- Job: pass a water turbine's torque forward to a drive gear. Two idlers in a row do this, and one part must serve both places.
- Datum: pin axis and the right-hand wall of the gear room (mm).
- Fixed steel pin, 4 diameter. The room is 13.5 wide between its walls.
- Turbine pinion: 13 teeth, module 0.8, 20 degrees, profile shift +0.55, 20.36 from the first idler; teeth from 0.4 to 13.2, with 0.6 degrees of draft, thickest at 13.2. There a collar of 13.2 diameter begins. The pinion and its collar can shift 0.4 toward the datum wall.
- The idlers stand 29.6 apart.
- Drive gear: 44 teeth, shift −0.3, 32.16 from the second idler; teeth from 1.0 to 12.8, with 0.6 degrees of draft, thickest at 12.8.
- All axes lie in one plane.
- The pinion turns at 660 rpm with 0.06 N m, and 0.15 N m stalled.
- Runs flooded with pool water and fine grit, without grease.
- 80,000 a year.

The spacing fixes the gear: 29.6 / 0.8 = 37 teeth, without profile shift. It is moulded in acetal, which runs on a steel pin with water alone.

A stall puts 0.15 / 0.0052 = 29 N on a tooth. The two idlers have the least face of the three meshes: with each against the wall that its grooved face looks at, they overlap by 11.4 − 2.1 = 9.3 mm. Over that it is 29 / (9.3 × 0.8 × 0.38) = 10 MPa, which is low even though an idler's teeth bend both ways. This holds only where the drafts of two gears run against each other, as the pinion's and the first idler's do.

Two idlers that stand the same way round taper the same way, so their flanks part by 2 × tan 0.6° = 0.021 mm per mm of face. A pair of acetal teeth has a stiffness of about 190 N/mm for each mm of face, so the stall load spreads over only √(2 × 29 / (190 × 0.021)) = 3.8 mm. At the thick ends the stress peaks at 2 × 29 / (3.8 × 0.8 × 0.38) = 50 MPa, too much for teeth that bend both ways. So the second idler is fitted end for end: the first has its grooved face toward the right-hand wall, the second toward the left-hand wall. That alone would only move the peak to the drive gear, which is thickest at the same end as the turned idler. The drive gear's designer is therefore asked to draft its teeth the other way, still by 0.6 degrees but thickest at 1.0. Until that is done, a stall still peaks at 50 MPa there, so the gears must not be made before.

Both tooth forces push the pin the same way, so it carries 58 N. The bore has 11 mm of plain length, and the pressure is 58 / (4 × 11) = 1.3 MPa. The bore is 4.15 mm, for 0.15 mm of play.

Rim and web are about 2.4 mm thick and the hub 2.6 mm, so the gear cools evenly and stays round. The web sits in the middle of the hub. The hub stands proud of the teeth by 0.5 mm at its grooved end and 1 mm at the other, so only its small faces rub on the walls. The 1 mm keeps the first idler's teeth off the pinion's collar, which can come to 12.8: with 0.5 mm there, and the idler against the left-hand wall, they would reach 13.0 and rub. Now they reach 12.5. The play on the pin also lets the gear lean, which brings its teeth up to 0.15 / 11 × (15.5 − 4.6) = 0.15 mm nearer; that leaves 0.15 mm. A groove across one face sinks the gate, lets water in and tells the two ends apart.

The model, in CadQuery:

```python
"""Idler. z runs along the pin; z = 0 is the hub's grooved end face, which stands 0.4 mm from the right-hand wall. The second idler is fitted end for end."""

import math
import cadquery as cq

DRAFT = 0.6
LEAN = math.tan(math.radians(DRAFT))
LEAD_IN = 0.6
SEAT_DRAFT = 1
PRESSURE = math.radians(20)
BACKLASH = 0.08
FINE = 0.8
IDLER_T = 37
PIN_RUNNING_D = 4.15
IDLER_HUB_R = 4.6
GEAR_W = 12.4
GEAR_WEB = 2.4
GATE_SINK, GATE_GROOVE_W = 0.6, 2.4


def plain_bore(d, z0, z1, lead=LEAD_IN):
    """A running bore along z, cored by two pins that butt in its middle, with a lead-in at each end."""
    drafted = 0.1
    r = d / 2
    wide = r + drafted * math.tan(math.radians(SEAT_DRAFT))
    return (
        cq.Workplane("XZ")
        .polyline([
            (0, z0), (wide + lead, z0), (wide, z0 + lead), (r, z0 + lead + drafted),
            (r, z1 - lead - drafted), (wide, z1 - lead), (wide + lead, z1), (0, z1),
        ])
        .close()
        .revolve(360, (0, 0, 0), (0, 1, 0))
    )


def teeth_of(teeth, z0, z1, tip, module=1, rounded=0.28):
    """A toothed solid along z, one tooth on +x, full size at z0 and drafted toward z1."""
    height = z1 - z0
    lean = height * LEAN
    root = module * (teeth / 2 - 1.3)
    foot = root + rounded * module
    base = module * teeth / 2 * math.cos(PRESSURE)
    middle = (tip + max(foot, base)) / 2

    def involute(a):
        return math.tan(a) - a

    def half(r):
        """Half the angle that a tooth fills at radius r."""
        return (math.pi / 2 - BACKLASH / module) / teeth + involute(PRESSURE) - involute(math.acos(min(base / r, 1)))

    def flank(r, side):
        """A point on the side of a gap that is centred on +x."""
        a = side * (math.pi / teeth - half(r))
        return cq.Vector(r * math.cos(a), r * math.sin(a), z0)

    # one gap: its rounded bottom, open outward, between the flanks of two teeth
    bottom = cq.Edge.makeThreePointArc(flank(foot, -1), cq.Vector(root, 0, z0), flank(foot, 1))
    centre = bottom.arcCenter()
    outside = tip + 0.136
    gap = (
        cq.Workplane("XY", origin=(centre.x, 0, z0))
        .box(outside - centre.x, 2.6, height, centered=(False, True, False))
        .union(cq.Workplane(obj=cq.Solid.makeCone(bottom.radius(), bottom.radius() + lean, height, centre)))
    )
    for side in (-1, 1):
        arc = cq.Edge.makeThreePointArc(flank(foot, side), flank(middle, side), flank(tip, side))
        gap = gap.cut(cq.Workplane(obj=cq.Solid.makeCone(arc.radius(), arc.radius() - lean, height, arc.arcCenter())))

    # the flat tips lie on a drafted polygon
    across_corners = 2 * tip * math.cos(half(tip)) / math.cos(math.pi / teeth)
    blank = (
        cq.Workplane("XY", origin=(0, 0, z0))
        .polygon(teeth, across_corners)
        .extrude(height, taper=DRAFT)
        .rotate((0, 0, 0), (0, 0, 1), 180 / teeth)
    )
    gaps = [
        gap.val().rotate(cq.Vector(0, 0, 0), cq.Vector(0, 0, 1), (k + 0.5) * 360 / teeth)
        for k in range(teeth)
    ]
    return cq.Workplane(obj=blank.val().cut(*gaps))


def gate_groove(z):
    """A groove across a thrust face at that height: the gate's stub lies sunk in it, and it lets water in."""
    return cq.Workplane("XY", origin=(0, 0, z)).box(9, GATE_GROOVE_W, 2 * GATE_SINK, centered=(False, True, True))


def dished(outer, inner, face_z, floor_z):
    """The ring-shaped pocket between a gear's rim and its hub."""
    lean = abs(face_z - floor_z) * LEAN * 1.5
    return (
        cq.Workplane("XZ")
        .polyline([(inner, face_z), (outer, face_z), (outer - lean, floor_z), (inner + lean, floor_z)])
        .close()
        .revolve(360, (0, 0, 0), (0, 1, 0))
        .faces(">Z" if floor_z > face_z else "<Z")
        .edges()
        .fillet(0.6)
    )


middle = GEAR_W / 2
# the teeth end 1 mm short of the hub's plain end, clear of the turbine pinion's collar
idler = teeth_of(IDLER_T, 0.5, GEAR_W - 1, FINE * (IDLER_T / 2 + 1.08), module=FINE)
for face_z, floor_z in ((0, middle - GEAR_WEB / 2), (GEAR_W, middle + GEAR_WEB / 2)):
    idler = idler.cut(dished(FINE * IDLER_T / 2 - 3.4, IDLER_HUB_R + 0.1, face_z, floor_z))
for z in (0, GEAR_W - 1.5):
    idler = idler.union(cq.Workplane("XY", origin=(0, 0, z)).circle(IDLER_HUB_R).extrude(1.5))
idler = idler.cut(plain_bore(PIN_RUNNING_D, 0, GEAR_W)).cut(gate_groove(0))

result = idler
```
